Between the two wheels of a toy robot's foot there is a gap that needs a visible heel. The same piece must carry the pivot of a small pawl. Two go in each toy, 600,000 a year, and one shape should fit both feet.

Datum: the axle and the foot's mid-plane, x outward, z up. The 2 mm axle passes through. The wheels are 11.5 mm in radius, with inner faces 8.4 mm either side of the mid-plane. Their hubs, 7.4 mm across, reach inward to 5.4 mm.

The boot's halves hold the heel between posts that end 1.3 mm either side, with 2.4 mm holes at (4, 14.8) and (13.5, 12). The boot's opening is 8.2 mm above the axle.

The pawl lies 5.4 to 8.1 mm in front of the mid-plane in both feet. It has a 2.85 mm hole and always pivots at (−5.4, 3.8) on the right foot's axes. Loads are light: the wheels carry the toy.

The heel would undercut the boot if it were moulded with it, so it is a separate piece of white ABS. It parts in the middle of its web.

A 2.4 mm web lies between the boot's posts with 0.1 mm on each side. Two 2.2 mm pins pass through it into their holes, so closing the boot fixes the heel without screws.

The rim is 16.2 mm wide, which leaves 0.3 mm to each wheel, and its underside stays at least 0.6 mm inside the wheels' radius, so that it never touches the floor. Its wall is at most 1.4 mm. The hollow sides give room for the wheels' hubs. A 3 mm hole clears the axle.

Each side has a 2.56 mm pivot pin for the pawl, with two ribs that set its depth. The pins are placed so that half a turn about the upright axis brings the other one to the front at the same spot. One mould therefore serves both feet.

The part in CadQuery (millimetres):

```python
"""Heel. Fills the heel between the two wheels; about the axle."""

import math
import cadquery as cq

REAR, FRONT = -1, 1
DRAFT = 1.0
BOSS_DRAFT = 0.8
FAR = 45  # beyond every shell, along y
HEEL_OPENING = [(-8, -60), (20, -60), (22.9, -43.6), (12, -35.8), (-8, -35.8)]
WHEEL_AT = (7.5, -44)
WHEEL_R = 11.5
WHEEL_Y = 8.4
HEEL_PINS, HEEL_PIN_D, HEEL_WEB = [(11.5, -29.2), (21, -32)], 2.2, 2.4  # the heel between the wheels is a piece of its own, as it would undercut the boot
AXLE_D = 2
PAWL_AT = (-5.4, 3.8)
PAWL_PIN_D = 2.6
PAWL_Y = (5.4, 8.1)


def slope(degrees):
    return math.tan(math.radians(degrees))


def rect(x0, x1, z0, z1):
    x0, x1 = sorted((x0, x1))
    return [(x0, z0), (x1, z0), (x1, z1), (x0, z1)]


def corners(points, inset=0.0):
    """(before, after) at each (x, z, corner radius) of an outline; its sides and its radii move in by inset."""
    count, spots = len(points), [cq.Vector(p[0], p[1]) for p in points]
    ways = [(spots[(k + 1) % count] - spots[k]).normalized() for k in range(count)]
    hand = math.copysign(1, sum(a.x * b.y - a.y * b.x for a, b in zip(spots, spots[1:] + spots[:1])))
    inward = [cq.Vector(-w.y, w.x) * hand for w in ways]
    turns = [math.atan2(ways[k].dot(inward[k - 1]), ways[k].dot(ways[k - 1])) for k in range(count)]
    moved = [spots[k] + inward[k] * inset + ways[k] * (inset * (1 - math.cos(t)) / math.sin(t)) for k, t in enumerate(turns)]
    lengths = [(moved[(k + 1) % count] - moved[k]).dot(ways[k]) for k in range(count)]
    assert min(lengths) > 0, "the inset swallows a side"
    radii = [max(p[2] - math.copysign(1, t) * inset, 0.3) if len(p) > 2 and p[2] else 0 for p, t in zip(points, turns)]
    reach = [r * math.tan(abs(t) / 2) for r, t in zip(radii, turns)]
    fit = [min(1, 0.94 * lengths[k] / (reach[k] + reach[(k + 1) % count] or 1e-9)) for k in range(count)]
    reach = [r * min(fit[k], fit[k - 1]) for k, r in enumerate(reach)]
    return [(p - ways[k - 1] * reach[k], p + ways[k] * reach[k]) for k, p in enumerate(moved)]


def outline(points, y, inset=0.0):
    spots = corners(points, inset)
    start = spots[0][1]
    wire = cq.Workplane("XZ", origin=(0, y, 0)).moveTo(start.x, start.y)
    for before, after in spots[1:] + spots[:1]:
        wire = wire.lineTo(before.x, before.y)
        if before != after:
            wire = wire.tangentArcPoint((after.x, after.y), relative=False)
    return wire.close()


def slab(points, y0, y1, draft=0.0, grow=0.0):
    """An outline drawn from y0 to y1; it widens on the way by the draft."""
    if not draft:
        return outline(points, y0, -grow).extrude(y0 - y1)
    ends = [outline(points, y0, -grow), outline(points, y1, -grow - abs(y1 - y0) * slope(draft))]
    return cq.Workplane(obj=cq.Solid.makeLoft([end.val() for end in ends], True))


def post(at, y0, y1, d, draft=BOSS_DRAFT):
    """A round boss or hole at (x, z): d at y0, widening toward y1 by the draft."""
    base = cq.Plane(origin=(at[0], y0, at[1]), xDir=(0.6, 0, 0.8), normal=(0, y1 - y0, 0))
    length = abs(y1 - y0)
    if draft:
        solid = cq.Solid.makeCone(d / 2, d / 2 + length * slope(draft), length)
    else:
        solid = cq.Solid.makeCylinder(d / 2, length)
    return cq.Workplane(obj=solid.moved(cq.Location(base)))


r, half = WHEEL_R - 0.8, WHEEL_Y - 0.3
top = HEEL_OPENING[-1][1] - WHEEL_AT[1] - 0.4
rim = [(-r, -r, r - 0.4), (r - 1.2, -r, r - 2), (r - 1.2, top, 3), (-r, top, 0.5)]
pins = [(x - WHEEL_AT[0], z - WHEEL_AT[1]) for x, z in HEEL_PINS]
web = [(0, top - 1), (r - 2, top - 4), (pins[1][0] + 2.4, pins[1][1] - 1.4, 2), (pins[1][0] + 1.4, pins[1][1] + 2.6, 2), (pins[0][0] - 2.4, pins[0][1] + 2.2, 2)]

heel = cq.Workplane("XY")
for side in (REAR, FRONT):
    heel = heel.union(slab(rim, 0, side * half, -DRAFT))
    heel = heel.cut(slab(rim, side * HEEL_WEB / 2, side * FAR / 4, DRAFT, -1.4))
heel = heel.union(slab(web, -HEEL_WEB / 2, HEEL_WEB / 2))
for at in pins:
    heel = heel.union(post(at, -4, 4, HEEL_PIN_D, 0))
for side in (REAR, FRONT):  # the pawl's pin and its two ribs, on either side, as the left foot takes the heel turned round
    (x, z), seat = (side * PAWL_AT[0], PAWL_AT[1]), side * (PAWL_Y[0] - 0.2)
    heel = heel.union(post((x, z), side * PAWL_Y[1], 0, PAWL_PIN_D - 0.04, 0.6))
    for rib in (rect(x - 0.5, x + 0.5, z, top), rect(x, -side * r, z - 0.5, z + 0.5)):
        heel = heel.union(slab(rib, seat, 0, BOSS_DRAFT).intersect(slab(rim, -FAR, FAR, grow=-0.5)))
heel = heel.cut(post((0, 0), -HEEL_WEB, HEEL_WEB, AXLE_D + 1, 0))

result = heel
```
